The charging dock guides the robot home with infrared beacons that stand inside its tower. Design the dark front pane that hides them and lets their light out. It should run round into both front corners without a visible frame.

Datum: middle of the tower's front at floor level; depth runs rearward.

- Tower: 150 mm wide, front corners of 22 mm radius, walls 2.4 mm thick and leaning in by 0.6° toward the top at 75 mm.
- Opening behind the pane: 120 mm wide, from z 24 to 67.
- Beams: cross the front within 30 mm of the middle, z 30 to 41, up to 36° to each side.

The outside must be flush with the tower. The tower will be recessed to suit your pane. Shoes and the robot's bumper knock against it. 60,000 a year.

Infrared has to pass and visible light should not, and the pane gets kicked. Polycarbonate dyed to pass infrared does both, and moulding gives the curved corners.

The pane is 1.2 mm thick. A recess 0.05 mm deeper leaves over 1.1 mm of the tower's wall behind it, so the tower stays whole. The outer face copies the tower's, lean included.

How far to go round the corners is settled by the mould. The corner ends 22 mm back; beyond it the sides would run parallel to the pull. The pane stops at 21.4 mm, where its surface still stands 1.6° off the pull, so it leaves the mould without slides.

It spans z 20.1 to 70.9. That gives 3.9 mm of glue face above and below the opening, and much more at the sides. Rounded corners and a 0.1 mm gap let it drop into the recess.

The part in CadQuery (millimetres):

```python
"""Dock window."""

import cadquery as cq

DRAFT = 0.6
DOCK_X, DOCK_HALF, DOCK_H, DOCK_Z, DOCK_CORNERS = (173.5, 219.5), 75, 75, 1, (22, 14)
DOCK_WINDOW_X = 195
DOCK_WINDOW_Z = (20, 71)
DOCK_WINDOW_T = 1.2


def dock_plan(inset=0):
    return (
        cq.Sketch()
        .rect(DOCK_X[1] - DOCK_X[0] - 2 * inset, 2 * (DOCK_HALF - inset))
        .vertices(">X")
        .fillet(DOCK_CORNERS[0] - inset)
        .reset()
        .vertices("<X")
        .fillet(DOCK_CORNERS[1] - inset)
        .reset()
    )


def dock_tower(inset):
    return (
        cq.Workplane("ZX", origin=(0, DOCK_Z, -sum(DOCK_X) / 2))
        .placeSketch(dock_plan(inset))
        .extrude(DOCK_H - DOCK_Z, taper=DRAFT)
    )


def dock_window_zone(inset=0):
    """Seen from the side."""
    y0, y1 = DOCK_WINDOW_Z[0] + inset, DOCK_WINDOW_Z[1] - inset
    z0, z1 = -(DOCK_WINDOW_X - inset), -(DOCK_X[0] - 10)
    return (
        cq.Workplane("YZ")
        .center((y0 + y1) / 2, (z0 + z1) / 2)
        .rect(y1 - y0, z1 - z0)
        .extrude(80, both=True)
        .edges("|X")
        .fillet(4 - inset)
    )


def dock_skin(inset, depth):
    return dock_window_zone(inset).cut(dock_tower(depth))


def make_dock_window():
    """Built facing +Z, as it is moulded, with y up from the floor; the brief's datum lies at (0, 0, -173.5)."""
    return dock_skin(0.1, DOCK_WINDOW_T).intersect(dock_tower(0))


result = make_dock_window()
```
